A small servo tilts a drone's camera through 75°, and this part carries the motion between them. The servo's axis runs parallel to the camera's, 19.2 mm behind it, and both have a 0.85 mm hole 7 mm from their axis, square to the connecting line at mid travel. Measured sideways from the camera's middle, the camera's wall lies from 8.3 to 9.4 mm, the servo's case ends at 9.6 mm and its lever lies from 11.6 to 12.9 mm. The servo can stall at 20 mN·m. The part must stay in place without anything added, and 200,000 are needed a year.

Equal cranks need a link exactly as long as the distance between the axes, so the ends stand 19.2 mm apart. I bend it from 0.8 mm stainless wire, which turns in the 0.85 mm holes.

The ends are square to the rod and point opposite ways, one into the camera and one into the lever. Each would have to move 2 mm to come out, but the rod has only 0.7 mm to either side, so it is trapped once the lever is on. The rod runs at 10.5 mm, which leaves 0.5 mm sideways to the end of the servo's case.

At either end of travel the crank's arm shrinks to 7 × cos 37.5° = 5.6 mm, so a stall puts 3.6 N on the link. The lever's hole sits 1.75 mm beside the rod, which bends the wire to about 125 MPa. That is elastic for this steel.

The bends have a 1 mm radius, and chamfered tips find the holes.

The part in CadQuery (millimetres):

```python
"""Tilt link."""

import cadquery as cq

TILT_Y = -71
SERVO_Y = -51.8
LINK_D = 0.8
LINK_BEND_R = 1
LINK_CHAMFER = 0.2
LINK_X = (7.4, 10.5, 13.6)  # the end in the camera, the rod, the end in the horn

span, (camera, rod, horn) = SERVO_Y - TILT_Y, LINK_X
path = (
    cq.Workplane("XY")
    .moveTo(camera, 0)
    .lineTo(rod - LINK_BEND_R, 0)
    .tangentArcPoint((rod, LINK_BEND_R), relative=False)
    .lineTo(rod, span - LINK_BEND_R)
    .tangentArcPoint((rod + LINK_BEND_R, span), relative=False)
    .lineTo(horn, span)
)
link = (
    cq.Workplane("YZ", origin=(camera, 0, 0))
    .circle(LINK_D / 2)
    .sweep(path)
    .faces("%PLANE")
    .edges()
    .chamfer(LINK_CHAMFER)
)

result = link
```
